An outdoor drone dock of 60 kg is bolted to a concrete pad at four points along its front and rear edges. Design the piece that holds it at each point.

- The dock's floor must stand 15 mm above the pad.
- At the edge, the lower end of a 1.5 mm wall lies level with the underside of the 1.5 mm floor sheet behind it. Both can be welded to.
- Anchor: M10, with its nut tightened from above by a normal spanner. The wall rises straight up from the edge.
- Drilled anchors may be 5 mm out of place along the edge.
- Load: 150 N down, and 100 N upward pull in a gale.
- People walk past it. It stays wet for long periods.
- 400 a year.

An angle folded from 3 mm S235 does this with one bend. Its upright leg is twice as thick as the wall, so it bears under the wall's end and under the floor behind it, and can be welded to both. It is 15 mm high, which sets the floor's height.

The flat leg reaches 37 mm out from the wall. The anchor sits 17 mm out, so a 20 mm washer clears both the wall and the bend. Its slot is 26 × 12 mm along the edge, which gives an M10 anchor 8 mm either way.

With 100 N of pull, the bend sees 100 × 17 = 1,700 N mm. Over a width of 68 mm the section modulus is 68 × 3² / 6 = 102 mm³, so the stress is 17 N/mm². The outer corners are rounded to 12 mm and the part is tumbled, because shoes and ankles meet it. It is powder-coated together with the base, as it stays wet.

The model, in CadQuery:

```python
"""Foot."""

import cadquery as cq

PLATE = 3
FLOOR = 15
FOOT_W = 68
FOOT_OUT = 37
ANCHOR_OUT = 17
ANCHOR_SLOT = (26, 12)

foot = (
    cq.Workplane("YZ")
    .moveTo(-FOOT_OUT, 0)
    .lineTo(-PLATE, 0)
    .tangentArcPoint((PLATE, 2 * PLATE), relative=False)
    .lineTo(PLATE, FLOOR)
    .lineTo(0, FLOOR)
    .lineTo(0, 2 * PLATE)
    .tangentArcPoint((-PLATE, PLATE), relative=False)
    .lineTo(-FOOT_OUT, PLATE)
    .close()
    .extrude(FOOT_W / 2, both=True)
    .edges("|Z")
    .edges("<Y")
    .fillet(12)
)
anchor_slot = cq.Workplane("XY").center(0, -ANCHOR_OUT).slot2D(*ANCHOR_SLOT).extrude(PLATE)

result = foot.cut(anchor_slot)
```
